The loading door of a laser machine has a 5 mm acrylic pane, 414 x 292 mm, behind a viewing opening of 370 x 248 mm; this part clamps the pane along one of the opening's two long edges. From the middle of that edge, three M4 studs welded to the door stand 11 mm outside the opening, at 0 and 130 mm to either side, and pass through 5.8 mm holes in the pane, which laps the door's sheet by 22 mm; the clamps for the short edges begin 185 mm from the middle. The view must stay clear, the pane weighs 0.72 kg (7 N) and rises and falls with the door, the room is clean and at 20 to 25 °C, and two go in each machine, 120 a year.

Nuts straight on the acrylic would hold badly: an M4 nut is 7 mm across flats, so beside a 5.8 mm hole it bears on only 0.6 mm. A steel strip under the nuts spreads their force along the pane's edge.

It is a flat piece of 1.5 mm DC01, laser cut and painted, with no bends. Its 22 mm width covers the pane's whole lap and ends level with the opening, so none of it shows in the view. At 290 mm long it runs 15 mm past the outer studs and stays 40 mm clear of the clamps at the sides.

The three holes are slots, 14 x 4.5 mm, lying along the strip. Welded studs don't stand at an exact pitch, and round 4.5 mm holes would allow them only 0.25 mm each way. The corners have a 2 mm radius.

The model, in FreeCAD:

```python
"""Level window strip. The origin is on the middle stud's axis, 11 mm outside the opening's edge; the face at z = 0 lies on the pane."""

import FreeCAD as App
import Part
from FreeCAD import Vector

SKIN = 1.5


def row(count, pitch):
    return [(k - (count - 1) / 2) * pitch for k in range(count)]


def slot(w, h, a, b, x):
    """A slot of overall size w by h, centred at x, that runs from a to b along Z."""
    r = h / 2
    s = w / 2 - r
    wire = Part.Wire([
        Part.LineSegment(Vector(x - s, -r, a), Vector(x + s, -r, a)).toShape(),
        Part.Arc(Vector(x + s, -r, a), Vector(x + s + r, 0, a), Vector(x + s, r, a)).toShape(),
        Part.LineSegment(Vector(x + s, r, a), Vector(x - s, r, a)).toShape(),
        Part.Arc(Vector(x - s, r, a), Vector(x - s - r, 0, a), Vector(x - s, -r, a)).toShape(),
    ])
    return Part.Face(wire).extrude(Vector(0, 0, b - a))


CLEARANCE = {3: 3.4, 4: 4.5, 5: 5.5, 6: 6.6, 8: 9, 10: 11, 12: 13.5}
PANE_LAP = 22
PANE_STRIP, STRIP_STUDS = 290, row(3, 130)


def window_strip(holes):
    p = Part.makeBox(PANE_STRIP, PANE_LAP, SKIN, Vector(-PANE_STRIP / 2, -PANE_LAP / 2, 0))
    corners = [e for e in p.Edges if e.BoundBox.ZLength > SKIN / 2]
    p = p.makeFillet(2, corners)
    return p.cut([slot(14, CLEARANCE[4], -1, SKIN + 1, x) for x in holes])


result = window_strip(STRIP_STUDS)
Part.show(result)
```
